Sheet for the stator core of a 750 W servo motor. The sheets are stacked, wound and shrunk into an aluminium frame.

- Rotor: ten poles, 41 mm outside, up to 6,000 rpm, so the field alternates at up to 500 Hz.
- Frame seat: 74.00 to 74.02 mm, running at up to 120 °C. The core must not turn under 8.4 N m; retaining compound may help.
- A 3 mm pin in the frame reaches in to radius 36 mm at 270° and clocks the core.
- Twelve coils, one per tooth, with a tooth at 0°. Each has 41 turns of wire 0.77 mm over the enamel, on a 0.25 mm liner. The winding needle needs a 2.2 mm lane.
- End insulators locate by 1.4 mm pegs at radius 33.3 mm, at 0°, 90° and 180°.
- 312,000 sheets a year.

At 500 Hz solid iron would waste power in eddy currents, so the core is built from 0.5 mm M400-50A. Over 300,000 sheets a year pay for a progressive stamping die, and bonding varnish on the strip joins the stack.

The 42 mm bore leaves an air gap of 0.5 mm. The outside is 74.09 ±0.045 mm, which is 0.025 to 0.135 mm tight in the seat. The loosest pair opens when warm and relies on the compound.

Teeth are straight and 6 mm wide, so a coil fits along their whole length. Each slot has about 90 mm². Two coil sides take about 49 mm² if the wire is packed square, and liner and needle lane share the rest. The 2.6 mm mouth lets the needle in.

Three 1.6 mm holes for the pegs lie at the tooth roots. The notch for the pin is 3.1 mm wide and ends at radius 35.7 mm, 0.3 mm clear of the pin. It lies behind a tooth.

The part in CadQuery (millimetres):

```python
"""Lamination."""

from math import cos, radians, sin, sqrt
import cadquery as cq

EDGE = 0.3
SHEET_T = 0.5
STATOR_D, STATOR_BORE, TEETH = 74, 42, 12
STACK_D = STATOR_D + 0.09  # shrink fit for a hot frame; more would yield its thin corners in the cold
STACK_NOTCH_W, STACK_NOTCH_TO = 3.1, 35.7  # runs on the stator pin
TOOTH_W, TOOTH_FROM, SLOT_FLOOR_R = 6, 22.8, 33.2
SLOT_GAP, TIP_TO, SLOT_R = 2.6, 21.8, 0.5
INDEX_R = 33.3
INDEX_D = 1.6


def polar(radius, angle):
    return radius * cos(radians(angle)), radius * sin(radians(angle))


PEG_ANGLES = (0, 90, 180)
PEGS = [polar(INDEX_R, angle) for angle in PEG_ANGLES]
TOOTH_PITCH = 360 / TEETH


def turned(x, y, angle):
    return x * cos(radians(angle)) - y * sin(radians(angle)), x * sin(radians(angle)) + y * cos(radians(angle))


def slot():
    """A slot that lies along x, between two straight teeth, with a round floor."""
    tooth_to = sqrt(SLOT_FLOOR_R**2 - (TOOTH_W / 2) ** 2)
    side = [(STATOR_BORE / 2 - 1, SLOT_GAP / 2), (TIP_TO, SLOT_GAP / 2), *[turned(x, -TOOTH_W / 2, TOOTH_PITCH / 2) for x in (TOOTH_FROM, tooth_to)]]
    x, y = side[-1]
    return (
        cq.Workplane("XY")
        .moveTo(x, y)
        .polyline(side[-2::-1] + [(x, -y) for x, y in side], includeCurrent=True)
        .threePointArc((SLOT_FLOOR_R, 0), (x, y))
        .close()
        .extrude(SHEET_T)
        .edges("|Z")
        .filter(lambda e: abs(e.Center().y) > SLOT_GAP)
        .fillet(SLOT_R)
    )


opening = slot()
notch = (
    cq.Workplane("XY")
    .center(0, -STACK_NOTCH_TO - STACK_NOTCH_W / 2)
    .rect(STACK_NOTCH_W, STACK_NOTCH_W)
    .extrude(SHEET_T)
    .edges("|Z")
    .fillet(EDGE)
)
lamination = (
    cq.Workplane("XY")
    .circle(STACK_D / 2)
    .circle(STATOR_BORE / 2)
    .pushPoints(PEGS)
    .circle(INDEX_D / 2)
    .extrude(SHEET_T)
    .cut(notch)
)
for i in range(TEETH):
    lamination = lamination.cut(opening.rotate((0, 0, 0), (0, 0, 1), (i + 0.5) * TOOTH_PITCH))

result = lamination
```
